A rotary air union has to hang in the middle of a hollow steel spindle and turn with it, and this part carries it. The spindle's top face is a ring, 110 mm inside and 130 outside, with two M5 threads 60 mm either side of its centre. The union's stem comes up on the centre line with an M36 × 1.5 male thread, 8 mm long above its hexagon, which is 41 across flats. Union and fittings weigh about 0.6 kg, plus the pull of a hanging 12 mm hose. Two upright webs stand over the spindle, 80 mm apart, parallel to the line of the screws. The union must come out upward together with this part. The air is dry, with some dust. 120 are needed a year.

The load is only a few kilograms, so the joints settle the shape: a flat bar across the ring. It is laser-cut from 8 mm S355, drilled and tapped, then zinc plated. The 8 mm gives the stem's M36 × 1.5 thread five full turns, and the hexagon tightens against the underside, so no separate nut is needed.

The bar is 132 long, just over the ring's 130, with a 5.5 mm hole at each end for the M5 screws. It is 50 wide, which leaves 7 mm of metal each side of the thread and 15 mm to each web. It also leaves the bore open on both sides for a look at the union. The corners are rounded by 12. Two screws from above release bridge and union in one piece.

The part in FreeCAD (millimetres):

```python
"""Union bridge."""

import FreeCAD as App
import Part
from FreeCAD import Vector

CLEAR = {4: 4.5, 5: 5.5, 6: 6.6, 8: 9, 10: 11, 12: 13.5, 16: 17.5, 20: 24}  # holes for screws
UNION_THREAD = 36
BRIDGE, BRIDGE_SCREWS = (132, 50, 8), [(-60, 0), (60, 0)]


def oblong(w, h, t, r, hole, pattern):
    piece = Part.makeBox(w, h, t, Vector(-w / 2, -h / 2, 0))
    uprights = [e for e in piece.Edges if abs(e.CenterOfMass.z - t / 2) < 0.001]
    piece = piece.makeFillet(r, uprights)
    return piece.cut([Part.makeCylinder(hole / 2, t, Vector(x, y, 0)) for x, y in pattern])


piece = oblong(*BRIDGE, 12, CLEAR[5], BRIDGE_SCREWS)
piece = piece.cut(Part.makeCylinder(UNION_THREAD / 2, BRIDGE[2]))  # M36 x 1.5 for the union's stem

result = piece
Part.show(result)
```
